Two like gear motors drive a robot's wheels and its brush. Both motors stand on one plate, but their gear trains lie in two planes. One pinion design should fit both; 400 a year.

- Motor shaft: 15 diameter and 24 long beyond a 20 mm shoulder, with a 5 x 5 x 20 key.
- Each pinion meshes with 66-tooth idlers of module 2 and 20 degrees, at a centre distance of 90.
- Idler teeth are 12 wide. Measured from the shaft's shoulder, the brush train's lie from 0 to 12 and the wheel train's from 13 to 25.
- Nothing holds the pinion along the shaft except what it brings itself.
- Peak torque: 38 N m at the wheel motor.
- Runs in grease in a closed case.

A centre distance of 90 with 66 teeth leaves 24 teeth, a pitch diameter of 48. At 38 N m the teeth carry 1.6 kN. If one mesh takes it all, the root sees about 200 MPa over a 12 mm face, so the teeth are C45, hobbed and hardened.

The two planes are solved by turning the part round. It is 25 long, with its teeth on the first 12 mm and a 30 mm hub behind. Teeth toward the shoulder, it fits the brush train; hub toward the shoulder, its teeth lie from 13 to 25.

The 15 mm bore is broached for the key and ground after hardening. An M5 set screw in the hub, 18.5 mm from the toothed face, presses on the key and holds the pinion along the shaft. Over the keyway the hub still has 5.2 mm of metal, enough for that thread.

The part in CadQuery (millimetres):

```python
"""Pinion."""

import math
import cadquery as cq

KEY = {
    20: dict(width=6, length=20, in_shaft=3.5, in_hub=2.8),
    15: dict(width=5, length=20, in_shaft=3, in_hub=2.3),
    12: dict(width=4, length=12, in_shaft=2.5, in_hub=1.8),
}  # DIN 6885 A, by shaft
LEAD = 0.5  # lead-in chamfer
MODULE, PRESSURE_ANGLE, BACKLASH = 2, 20, 0.2
PINION_Z = 24
TOOTH_W = 12
GEAR_L = 25
PINION_HUB_D = 30
SET_SCREW_AT = (TOOTH_W + GEAR_L) / 2
MOTOR_SHAFT_D = 15


def toward(point, length, angle):
    return point[0] + length * math.cos(math.radians(angle)), point[1] + length * math.sin(math.radians(angle))


def spur(teeth):
    """Involute teeth as a hob leaves them, with a gap on the x axis."""
    pitch, angle = MODULE * teeth / 2, math.radians(PRESSURE_ANGLE)
    half_gap, tip_r = (math.pi * MODULE / 2 + BACKLASH) / 2, MODULE / 4
    round_deep = 1.25 * MODULE - tip_r  # centre of the hob's rounded tip
    round_at = half_gap - round_deep * math.tan(angle) - tip_r / math.cos(angle)

    def cut_at(across, deep, normal):
        """Where a point of the hob, with its face at that slope, touches the gear."""
        ahead = deep / math.tan(normal)
        turn = (across - ahead) / pitch + math.atan2(ahead, pitch - deep)
        return toward((0, 0), math.hypot(ahead, pitch - deep), math.degrees(turn))

    root = [cut_at(round_at + tip_r * math.cos(n), round_deep + tip_r * math.sin(n), n) for n in (math.pi / 2, math.pi / 4, angle)]
    flank = root[-1:] + [cut_at(half_gap - k * MODULE * math.tan(angle), k * MODULE, angle) for k in (0.5, 0, -0.5, -1.05)]
    far_root = [(x, -y) for x, y in reversed(root)]
    far_flank = [(x, -y) for x, y in reversed(flank)]
    gap = (
        cq.Workplane("XY")
        .moveTo(*root[0])
        .threePointArc(root[1], root[2])
        .spline(flank[1:], includeCurrent=True)
        .lineTo(*far_flank[0])
        .spline(far_flank[1:], includeCurrent=True)
        .threePointArc(far_root[1], far_root[2])
        .close()
        .extrude(TOOTH_W)
        .val()
    )
    gaps = cq.Workplane("XY").polarArray(0, 0, 360, teeth).eachpoint(lambda loc: gap.moved(loc))
    return cq.Workplane("XY").circle(pitch + MODULE).extrude(TOOTH_W).cut(gaps)


def hub_gear(teeth, hub, size):
    """A spur gear with its teeth from z = 0 and a keyed hub behind them."""
    keyway = cq.Workplane("XY").box(
        size / 2 + KEY[size]["in_hub"], KEY[size]["width"], GEAR_L, centered=(False, True, False)
    )
    return (
        spur(teeth)
        .union(cq.Workplane("XY").circle(hub / 2).extrude(GEAR_L))
        .cut(cq.Workplane("XY").circle(size / 2).extrude(GEAR_L))
        .faces("<Z or >Z")
        .edges("%CIRCLE")
        .filter(lambda edge: edge.IsClosed())  # the full circles: hub rim and both ends of the bore
        .chamfer(LEAD)
        .cut(keyway)
    )


# set screw over the key
set_screw = (
    cq.Workplane("ZY", origin=(PINION_HUB_D / 2, 0, SET_SCREW_AT))
    .circle(5 / 2)
    .extrude(PINION_HUB_D / 2)
)

result = hub_gear(PINION_Z, PINION_HUB_D, MOTOR_SHAFT_D).cut(set_screw)
```
